Design the side strip of a servo turntable's inner frame. Two are used, so 300 a year. It ties base, servo plate and lid together by hand, and must release again. Datum: middle of the lower edge.
- Base and lid, 42 mm apart, have the same openings: a middle slot 10.2 mm long, and slots from ±29.6 to ±33 mm. The inner end of each outer slot is a ledge 1 mm thick with an open pocket behind. Sheet is 2.7 to 3.3 mm thick.
- End strips, inner faces at ±33 mm: windows 6.2 mm high, centred 21 mm up.
- Servo plate: a tab 16 mm wide and up to 3.3 mm thick, underside 27, 6.5 or 5.5 mm up, depending on the servo. The user must see which setting is in use.
- A plug 8 x 2.7 mm passes along the base, 16 mm from the middle.
- Hung upside down, two strips hold 7 N.

Slots for the 6.5 and 5.5 mm settings would run into each other. The outline is therefore alike either way up, and the third slot sits 33 mm up: turned over, it gives 5.5 mm. An engraved arrow shows the way. All slots are 16.2 x 3.5 mm.

The strip is 3 mm acrylic, and the laser cuts and engraves it in one set-up. Each corner is a hook that tapers from 3.5 to 2.4 mm and has a 0.5 mm square barb. It bends 0.6 mm to snap: as a plain 3.5 mm beam 17.75 mm long, 32 MPa at most, against roughly 70 MPa for cast acrylic. The barb sits 0.25 mm past the ledge, so it always snaps, and a push from the pocket frees it. Hanging, each of four hooks holds 1.8 N.

Tenons 6 mm high enter the end strips. Openings of 10 x 6 mm in both edges pass the plug either way up.

The part in CadQuery (millimetres):

```python
"""Small strip. Arrow up for the hobby servo and bus servo A, arrow down for bus servo B."""

import math

import cadquery as cq

T, SPREAD = 3, 0.3  # cast acrylic, all pieces, bought to this spread; every slot and hook takes sheet from 2.7 to 3.3
PLAY = 0.2  # along a tab that no spring grips, and across a tab of the thickest sheet
SLOT = T + SPREAD + PLAY
TAB_H = T - SPREAD  # tabs and hooks end inside the thinnest sheet
TAPER_W, TAPER_L = 0.4, 1.2  # lead-in on both edges of a tab
BARB_LAND, BARB_LEAD = 0.2, 0.2  # the flat on a barb, and how far clear of the slot's end its ramp starts
HEIGHT = 53
GAP = 2  # between crown and platter
PLATTER_Z = HEIGHT - T
CROWN_Z = PLATTER_Z - GAP - T
WALL_H = CROWN_Z - T
CABLE_Y, CABLE_W, CABLE_H, CABLE_R = 16, 10, 6, 2  # the opening passes the plug
HORN_TOP = 17
SERVO_Z = PLATTER_Z - HORN_TOP
SUPPORT = 66  # between the strips
SIDE_TAB = 16  # of the support, into the small strips
SEAT_HOBBY, SEAT_A, SEAT_B = SERVO_Z - 2 * T, 6.5, 5.5  # underside of the support, above the base
TENON, STRIP_TAB = 6, 10  # of the small strips: into the long strips, and into base and crown
ARROW_AT, ARROW_L, ARROW_W = (0, 14), 8, 4
ENGRAVE_W, ENGRAVE_DEPTH = 0.15, 0.3
HOOK_ROOT, HOOK_TIP, HOOK_SLIT = 3.5, 2.4, 3
HOOK_BITE, HOOK_BARB, HOOK_GAP = 0.1, 0.5, 0.25
HOOK_EDGE = SUPPORT / 2 - HOOK_ROOT
LEDGE = 1


def tab(length, height=TAB_H):
    """A tab standing on y = 0, tapered at its end."""
    half = length / 2
    return (
        cq.Workplane("XY")
        .polyline([(-half, 0), (half, 0), (half, height - TAPER_L), (half - TAPER_W, height),
                   (TAPER_W - half, height), (-half, height - TAPER_L)])
        .close()
        .extrude(T)
    )


def barbed_arm(root, tip, taper, catch, end, barb, face):
    """A spring arm along Y that narrows between the two heights of taper. Its barb stands out from x = 0 and rides over a face at x = face."""
    return [(root, 0), (root, taper[0]), (tip, taper[1]), (tip, end), (face + BARB_LEAD, end),
            (-barb, catch + BARB_LAND), (-barb, catch), (0, catch)]


def notch(width, height, radius):
    """An opening in an edge at y = 0, with round far corners."""
    return cq.Workplane("XY").rect(width, 2 * height).extrude(T).edges("|Z").fillet(radius)


def arrow_strokes():
    """The lines of the arrow that is engraved on a small strip."""
    x, y = ARROW_AT
    tip = (x, y + ARROW_L)
    return [((x, y), tip), *(((x + side * ARROW_W / 2, tip[1] - ARROW_W), tip) for side in (-1, 1))]


def small_strip_outline():
    """About its middle, alike either way up: a hook at each corner, a tenon at each end, and a tab and two ways for the lead in each edge."""
    root, catch = (TENON + HOOK_SLIT) / 2, WALL_H / 2 + LEDGE + HOOK_GAP
    arm = barbed_arm(HOOK_ROOT, HOOK_TIP, (root, WALL_H / 2), catch, WALL_H / 2 + TAB_H, HOOK_BARB, HOOK_BITE)
    outline = (
        cq.Workplane("XY")
        .polyline([(0, 0), *((HOOK_EDGE + x, y) for x, y in arm), (HOOK_EDGE, root)])
        .threePointArc((HOOK_EDGE - HOOK_SLIT / 2, root - HOOK_SLIT / 2), (HOOK_EDGE - HOOK_SLIT, root))
        .lineTo(HOOK_EDGE - HOOK_SLIT, WALL_H / 2)
        .lineTo(0, WALL_H / 2)
        .close()
        .extrude(T)
        .cut(notch(CABLE_W, CABLE_H, CABLE_R).translate((CABLE_Y, WALL_H / 2, 0)))
        .mirror("YZ", union=True)
        .mirror("XZ", union=True)
    )
    tenon = tab(TENON, T).translate((0, SUPPORT / 2, 0))
    strip_tab = tab(STRIP_TAB).translate((0, WALL_H / 2, 0))
    for turn in (0, 180):
        outline = outline.union(tenon.rotate((0, 0, 0), (0, 0, 1), turn - 90))
        outline = outline.union(strip_tab.rotate((0, 0, 0), (0, 0, 1), turn))
    return outline


slots = (
    cq.Workplane("XY")
    .pushPoints([(0, floor + SLOT / 2) for floor in (SEAT_HOBBY, SEAT_A, WALL_H - SEAT_B - SLOT)])
    .rect(SIDE_TAB + PLAY, SLOT)
    .extrude(T)
)
strip = small_strip_outline().translate((0, WALL_H / 2, 0)).cut(slots)

for start, end in arrow_strokes():
    dx, dy = end[0] - start[0], end[1] - start[1]
    stroke = (
        cq.Workplane("XY", origin=((start[0] + end[0]) / 2, (start[1] + end[1]) / 2, T))
        .slot2D(math.hypot(dx, dy) + ENGRAVE_W, ENGRAVE_W, math.degrees(math.atan2(dy, dx)))
        .extrude(-ENGRAVE_DEPTH)
    )
    strip = strip.cut(stroke)

result = strip
```
